Halfway along a small conveyor, a free roller supports the belt on a fixed M8 axle, and one of these parts holds the axle at each end. Heights are from the deck of the wooden frame, and sideways positions are from the axle's line, seen from the operator's side at both ends. The axle is at 114.5 mm. Below it a wooden cleat, 48 mm high, takes three screws of 4.2 mm: at 12 mm height and 18 mm to the left, at 22 mm in the middle, and at 32 mm and 18 mm to the right. On the outside, a wooden block that stiffens the axle is held by four 3.5 mm screws, 18 mm to each side of the axle and 15 mm above and below it. The roller carries at most the belt's 1 kg of goods. Two are needed a year, for indoor use.

With roller and axle, only about 15 N rests on the two plates, so each is sized by its holes and by handling. It is 55 × 138 mm, laser-cut from 2 mm galvanised steel, which needs no paint and no bend.

An 8.5 mm hole at 114.5 mm takes the axle, with four 4.5 mm holes round it for the block's screws. The top pair leaves about 6 mm of steel to the upper edge.

Below, eleven 4.5 mm holes stand in a staggered pattern, 18 mm apart sideways and 20 mm apart in each column. Three of them meet the cleat's screws, on a diagonal, so the screws don't share one line of grain in the wood. The pattern is symmetrical about the axle's line, so the same plate serves both sides of the belt.

The part in CadQuery (millimetres):

```python
"""Support plate."""

import cadquery as cq

CLEAR = {3: 3.4, 4: 4.5, 5: 5.5, 6: 6.6, 8: 9}
BOARD_T = 20
BASE_Z = 2 * BOARD_T
DECK = BASE_Z + BOARD_T
ROLLER_Z = 174.5
SHEET_T = 2
PLATE_W = 55
PLATE_H = 138
PLATE_GRID = (18, 20)
PLATE_SCREWS = [(-18, 12), (0, 22), (18, 32)]
BLOCK_SCREWS = [(x, z) for x in (-18, 18) for z in (-15, 15)]
PROFILE_BORE = 8.5
height = PLATE_H
axle_hole = PROFILE_BORE

step_x, step_y = PLATE_GRID
result = (
    cq.Workplane("XY")
    .box(PLATE_W, height, SHEET_T, centered=(True, False, False))
    .edges("|Z")
    .fillet(2)
    .faces(">Z")
    .workplane(origin=(0, PLATE_SCREWS[0][1] + 1.5 * step_y, 0))
    .rarray(2 * step_x, step_y, 2, 4)
    .hole(CLEAR[4])
    .faces(">Z")
    .workplane(origin=(0, PLATE_SCREWS[0][1] + 1.5 * step_y, 0))
    .rarray(step_x, step_y, 1, 3)
    .hole(CLEAR[4])
    .faces(">Z")
    .workplane(origin=(0, ROLLER_Z - DECK, 0))
    .hole(axle_hole)
    .faces(">Z")
    .workplane(origin=(0, ROLLER_Z - DECK, 0))
    .pushPoints(BLOCK_SCREWS)
    .hole(CLEAR[4])
)
```
